Two sloping legs form the rear A-frame of a sensor rig. The left one runs through to the top. Yours is the right one, which leans against it; 12 a year.

The datum is on the base rail's flat top, at the vehicle's middle. The foot's centre stands 205.5 mm to the right, and the leg rises toward the middle at 60 degrees. It ends on the left leg's flank, a plane that rises to the right at 60 degrees through the point 10.1 mm right and 338.5 mm up.

Flat plates lie across the front and rear faces, which must be 35 mm apart. Their M6 screws use nuts for an 8 mm slot on the leg's centre line, 35 and 295 mm up in front and 115 mm up behind.

Jolts load it with about 0.2 kN lengthwise, either way. It is washed with the vehicle.

At 0.2 kN along its length the leg is hardly stressed, so the joints choose its section. Slotted profile, 35 x 35 in 6063-T6, gives the plates two flat faces at the right distance, and its slots take every screw without a drilled hole. The fitter can slide the nuts until the plates line up.

The shape is all in the two saw cuts. The foot is cut to lie flat on the rail, and the head to lie flat on the other leg. Both cuts are 30 degrees off square, in opposite senses, so one saw setting makes both ends when the bar is turned over. On the centre line the leg is 390.9 mm long.

Two legs meeting in a point would each need a sharp double cut at the top. Butting this one on its neighbour's flank keeps one plain cut and a full face of contact.

CAD program (build123d, mm):

```python
"""Right rear leg, drawn upright: the origin is the middle of its foot, z runs up the leg and y points forward."""

import math
from functools import cache
from build123d import *

PROFILE, SLOT, LIP, SLOT_DEPTH, CAVITY, CORE = 35, 8.2, 2.5, 11, 16.4, 6.8  # slot 8 profile, core for M8
HALF, SINK_D = PROFILE / 2, 14  # counterbore of an end screw, down to the slot's floor
BASE_Z = 1077.5
LOWER_SPINE_Z = 1468.5
REAR_LEG_SLOPE = 60
Y = Vector(0, 1, 0)
Z = Vector(0, 0, 1)
PLANES = {"x": (Plane.YZ, 1), "y": (Plane.XZ, -1), "z": (Plane.XY, 1)}
CUT, KEEP = Mode.SUBTRACT, Mode.INTERSECT
CLEAR = {3: 3.4, 4: 4.5, 5: 5.5, 6: 6.6, 8: 9, 10: 11}


def sin(degrees):
    return math.sin(math.radians(degrees))


def cos(degrees):
    return math.cos(math.radians(degrees))


def tan(degrees):
    return math.tan(math.radians(degrees))


def both(points):
    """Points of the right half, and their mirror images in reverse order."""
    return [*points, *[(-p[0], *p[1:]) for p in reversed(points) if p[0]]]


def oblong(u0, u1, v0, v1, radius=0):
    return [(u0, v0, radius), (u1, v0, radius), (u1, v1, radius), (u0, v1, radius)]


def outline(corners):
    """A face on XY from corners (u, v) or (u, v, radius)."""
    points, turns = [Vector(c[0], c[1]) for c in corners], []
    for k, corner in enumerate(corners):
        here, radius = points[k], corner[2] if len(corner) > 2 else 0
        back, on = (points[k - 1] - here).normalized(), (points[(k + 1) % len(points)] - here).normalized()
        half = back.get_angle(on) / 2
        reach = radius / tan(half) if radius else 0
        middle = here + (back + on).normalized() * (radius / sin(half) - radius) if radius else None
        turns.append((here + back * reach, middle, here + on * reach))
    edges = []
    for (start, middle, end), following in zip(turns, turns[1:] + turns[:1]):
        if middle is not None:
            edges.append(Edge.make_three_point_arc(start, middle, end))
        if (following[0] - end).length > 1e-6:
            edges.append(Edge.make_line(end, following[0]))
    return Face(Wire(edges))


def prism(axis, outlines, start, end, mode=Mode.ADD):
    """Extrudes one outline, or a list of them, along an axis or a plane's normal."""
    plane, way = PLANES[axis] if isinstance(axis, str) else (axis, 1)
    with BuildSketch(plane.offset(way * start)) as sketch:
        add([outline(o) for o in (outlines if isinstance(outlines[0], list) else [outlines])])
    extrude(sketch.sketch, amount=abs(end - start), dir=plane.z_dir * math.copysign(1, way * (end - start)), mode=mode)


def holes(points, along, diameter, depth):
    """Holes that start at the points; one of a thread's size is tapped."""
    with Locations(*[Plane(p, z_dir=along) for p in points]):
        Cylinder(diameter / 2, depth, align=(Align.CENTER, Align.CENTER, Align.MIN), mode=CUT)


def mitre(length, start, end):
    """Saws a bar that lies along z from 0 to length; the cuts lean along x by these angles."""
    reach = 40
    prism("y", [(-reach, -reach * tan(start)), (reach, reach * tan(start)), (reach, length + reach * tan(end)), (-reach, length - reach * tan(end))], -reach, reach, KEEP)


@cache
def profile_section():
    floor, roof = HALF - SLOT_DEPTH, HALF - LIP
    groove = [(SLOT / 2, HALF + 1), (SLOT / 2, roof), (CAVITY / 2, roof), (CAVITY / 2, floor + 3.4), (CAVITY / 2 - 3.4, floor)]
    with BuildSketch() as sketch:
        RectangleRounded(PROFILE, PROFILE, 2)
        with PolarLocations(0, 4):
            add(outline(both(groove)), mode=CUT)
            add(outline(oblong(10.2, 15.5, 10.2, 15.5)), mode=CUT)
        Circle(CORE / 2, mode=CUT)
    return sketch.sketch


def slotted_bar(length, start=0, end=0, tapped=()):
    """The rig's profile along z; tapped: the ends (0 or 1) whose core takes an M8 screw."""
    extrude(profile_section().moved(Pos(0, 0, -PROFILE)), amount=length + 2 * PROFILE, dir=Z)
    mitre(length, start, end)
    for far in tapped:
        holes([(0, 0, far * length)], -Z if far else Z, 8, 24)


BASE_TOP, SPINE_UNDER = BASE_Z + HALF, LOWER_SPINE_Z - HALF
REAR_LEG_L = (SPINE_UNDER - BASE_TOP) / sin(REAR_LEG_SLOPE)
length = REAR_LEG_L - HALF / sin(REAR_LEG_SLOPE) / (2 * cos(REAR_LEG_SLOPE))
start = REAR_LEG_SLOPE - 90
end = 2 * REAR_LEG_SLOPE - 90
tapped = ()
across = ()
diameter = CLEAR[8]
sunk = ()

with BuildPart() as piece:
    slotted_bar(length, start, end, tapped)
    if across:
        holes([(0, -HALF, s) for s in across], Y, diameter, PROFILE)
    for face, s in sunk:
        holes([face * HALF + Z * s], -face, diameter, PROFILE)
        holes([face * HALF + Z * s], -face, SINK_D, SLOT_DEPTH)

result = piece.part
```
